A microphone mount has a 5/8"-27 socket, and some stands have the smaller 3/8"-16 stud. This insert lets the mount fit those, and the user takes it out for the larger stud.

Depths from the socket's mouth:
- a recess 17.5 mm across and 1.8 mm deep;
- 5/8"-27 thread from 1.8 to 12.5 mm.

Requirements:
- nothing may stand out of the mouth, since the stand's shoulder tightens against it;
- take the 3/8"-16 stud over at least 8 mm;
- come out with a coin, no other tool;
- survive repeated hand tightening against a zinc socket and steel studs, indoors.

Quantity: 50,000 a year.

Both threads are given, so what remains is length, flange and a way to turn it. Free-cutting brass suits a small part that is nearly all thread, and it runs well against zinc and steel. It is turned, threaded and tapped on the bar, parted off, then slotted.

The flange is 17 mm across and 1.8 mm thick. It fills the recess and ends flush. Behind it the body runs 9 mm, ending 10.8 mm from the mouth, short of the thread's end at 12.5 mm, so the flange seats first. A relief 2 mm wide and 14.5 mm across lies below the thread's root and lets the flange pull right down. The far end has a 0.7 mm chamfer to start the thread.

The 3/8" bore goes right through, 10.8 mm, for nearly seven turns. A coin slot 2 mm wide and 1.2 mm deep crosses the flange.

The model, in CadQuery:

```python
"""Reducer. Z = 0 is the flange's inner face, 1.8 mm inside the socket's mouth; +Z points into the socket."""

import cadquery as cq

COLLAR_D = 21.5
STAND_D = 15.875
STUD_D = 9.525
REDUCER_L, FLANGE_D, FLANGE_T, RELIEF_D, RELIEF_W, THREAD_LEAD, COIN_W, COIN_DEPTH = 9, 17, 1.8, 14.5, 2, 0.7, 2, 1.2

coin_slot = (
    cq.Workplane("XY", origin=(0, 0, -FLANGE_T))
    .box(COLLAR_D, COIN_W, COIN_DEPTH, centered=(True, True, False))
)

result = (
    cq.Workplane("XY", origin=(0, 0, -FLANGE_T))
    .circle(FLANGE_D / 2)
    .extrude(FLANGE_T)
    .faces(">Z")
    .workplane()
    .circle(RELIEF_D / 2)
    .extrude(RELIEF_W)
    .faces(">Z")
    .workplane()
    .circle(STAND_D / 2)
    .extrude(REDUCER_L - RELIEF_W)
    .faces(">Z")
    .edges()
    .chamfer(THREAD_LEAD)
    .faces(">Z")
    .workplane()
    .hole(STUD_D)
    .cut(coin_slot)
)
```
